Please design the toothed wheel that drives a rubber track, 80 a year.

The track has a 60 mm pitch. Between its steel cores are openings 22 wide across the track and 26 long. The band is 20 thick: 12 inside its cords and 8 outside. Guide teeth on the inside leave a 28 mm channel for the wheel.

The shaft turns at 60 rpm and the track should run at 0.55 to 0.65 m/s. Torque is 108 N m in steady work and 200 N m at peak.

The wheel mounts on a hub with a 52 mm spigot and a flange 96 across, tapped for six M8 on a 76 mm circle. It must come off without disturbing the hub. Wet soil and grit are carried into the openings all day.

At 60 rpm, ten teeth of 60 mm pitch move the track 0.6 m/s. That sets the pitch radius at the cords: 600 / 2π = 95.5 mm. The band's inside face rests on a root circle 12 smaller, 83.5.

The wheel is cut by laser from 15.88 mm C45 plate, and the teeth are then hardened against grit. This thickness leaves 3 mm a side in the openings and runs freely between the guide teeth.

Teeth are 16 high, so their tips stop 4 short of the band's outer face. They taper from about 19 at the root to 9 at the tip, to enter and leave the 26 mm openings without rubbing, and 3 mm fillets soften their corners. Peak pull is 200 / 0.0955 = 2.1 kN. On a single tooth, at the cords, that bends the root to about 27 MPa.

A 52.4 mm bore centres it on the spigot, and six 9 mm holes take the bolts.

CAD program (CadQuery, mm):

```python
"""Sprocket."""

import math
import cadquery as cq

CLEAR = {3: 3.2, 4: 4.5, 6: 6.6, 8: 9, 10: 11, 12: 13}
T_SPROCKET = 15.88
TRACK_PITCH = 60
TRACK_IN = 12
SPROCKET_TEETH = 10
SPROCKET_R = SPROCKET_TEETH * TRACK_PITCH / math.tau
TOOTH_H, TOOTH_ROOT, TOOTH_TIP = 16, 20, 9
HUB_SPIGOT = 52
HUB_PCD = 76
HUB_BOLTS = 6


root = SPROCKET_R - TRACK_IN
tooth = (
    cq.Workplane("XY")
    .polyline([
        (root - 2, -TOOTH_ROOT / 2),
        (root + TOOTH_H, -TOOTH_TIP / 2),
        (root + TOOTH_H, TOOTH_TIP / 2),
        (root - 2, TOOTH_ROOT / 2),
    ])
    .close()
    .extrude(T_SPROCKET)
)

sprocket = cq.Workplane("XY").circle(root).extrude(T_SPROCKET)
for k in range(SPROCKET_TEETH):
    sprocket = sprocket.union(tooth.rotate((0, 0, 0), (0, 0, 1), 360 * k / SPROCKET_TEETH))

sprocket = (
    sprocket.edges("|Z").fillet(3)
    .faces(">Z").workplane(origin=(0, 0, 0))
    .hole(HUB_SPIGOT + 0.4)
    .faces(">Z").workplane(origin=(0, 0, 0))
    .polarArray(HUB_PCD / 2, 0, 360, HUB_BOLTS)
    .hole(CLEAR[8])
)

result = sprocket
```
